The shelf rack of a picking cart rests on its load deck through two of these pieces, 230 mm apart. Above each runs a ribbed aluminium pipe, its underside 17 mm over the deck, with a 10 mm wide rib pointing down. Lengths count from the forward end of the joint. The rib has M4 threads at 40, 210, 375 and 545 mm. The 5 mm deck has M5 threads at 15, 292 and 564 mm, 21 mm to each side of the pipe's middle. Rack and goods press on each piece with 630 N. A hard push against the top of the rack changes this to 1,600 N down on one side and 350 N up on the other. The cart is used indoors, and 600 pieces are needed a year.

The joint needs a constant section 17 mm high with screws facing both ways, which suits an extruded hat in 6063, sawn to 584 mm and drilled in a jig.

The crown is 26 mm wide with 3 mm walls. It is open below, so the M4 screws go up into the pipe's rib from inside before the rail is set on the deck. Two lips, 2 mm high, stand on the crown with 0.3 mm of play on each side of the rib. They line up the pipe and take side forces off the small screws. For this the four holes in the crown are 5 mm wide, which gives an M4 screw 0.5 mm of play. In the usual 4.5 mm hole it would have only 0.25 mm, and touch before the rib met a lip. A 7.6 mm button head still covers the wider hole all round.

The feet make the rail 56 mm wide and are 4 mm thick. Their six M5 screws lie outside the crown, where a key reaches them from above with the rack in place.

Even if 1,600 N pressed on only 50 mm of length, the two walls would carry 1,600 / (2 x 3 x 50) = 5.3 MPa. The crown bears more, as the 10 mm rib bends it between the walls, whose middles are 23 mm apart. At 1,600 / 50 = 32 N per mm of length the moment is 32 x (23 / 4 - 10 / 8) = 144 N mm per mm, and the stress 144 / (3 x 3 / 6) = 96 MPa. 6063 in temper T6 yields at 170 MPa, so the crown holds.

The model, in CadQuery:

```python
"""Adapter rail."""

import cadquery as cq

SIDES = (1, -1)  # +x first
CLEAR = {3: 3.4, 4: 4.5, 5: 5.5, 6: 6.6, 8: 9, 12: 13.5}  # ISO 273 medium clearance holes


def both(*points):
    """Each point and its mirror image across the middle plane."""
    return [(side * x, *rest) for x, *rest in points for side in SIDES]


PLATE_Z = 22
PLATE_T = 6
PLATE_TOP = PLATE_Z + PLATE_T
LOWER_PILLAR = 160
UPPER_PILLAR = 70
MID_Z = PLATE_TOP + LOWER_PILLAR
MID_T = 4
MID_TOP = MID_Z + MID_T
DECK_Z = MID_TOP + UPPER_PILLAR
DECK_T = 5
DECK_TOP = DECK_Z + DECK_T
PIPE = 28
RIB_W = 10
SHELF_Z = 298
ADAPTER_L = 584
ADAPTER_W = 56
ADAPTER_CROWN = 26
ADAPTER_T = 3
ADAPTER_H = SHELF_Z - PIPE / 2 - DECK_TOP
ADAPTER_BOLTS = both(*[(21, y) for y in (15, 292, 564)])  # across and along the rail
BEARER_BOLTS = (40, 210, 375, 545)
BEARER_HOLE = 5  # wider than CLEAR[4], so that the rib meets a lip before an M4 screw meets its hole


def adapter_section():
    """A hat with two lips that locate the pipe's rib."""
    t, crown, lip = ADAPTER_T, ADAPTER_CROWN / 2, RIB_W / 2 + 0.3
    half = [(crown - t, ADAPTER_H - t), (crown - t, 0), (ADAPTER_W / 2, 0), (ADAPTER_W / 2, t + 1), (crown, t + 1), (crown, ADAPTER_H), (lip + 2, ADAPTER_H),
            (lip + 2, ADAPTER_H + 2), (lip, ADAPTER_H + 2), (lip, ADAPTER_H)]
    return cq.Workplane("XZ").polyline(half + [(-x, y) for x, y in reversed(half)]).close()


result = (
    adapter_section()
    .extrude(-ADAPTER_L)
    .copyWorkplane(cq.Workplane("XY"))
    .pushPoints(ADAPTER_BOLTS)
    .circle(CLEAR[5] / 2)
    .cutBlind(ADAPTER_H)
    .copyWorkplane(cq.Workplane("XY"))
    .pushPoints([(0, y) for y in BEARER_BOLTS])
    .circle(BEARER_HOLE / 2)
    .cutBlind(ADAPTER_H)
)
```
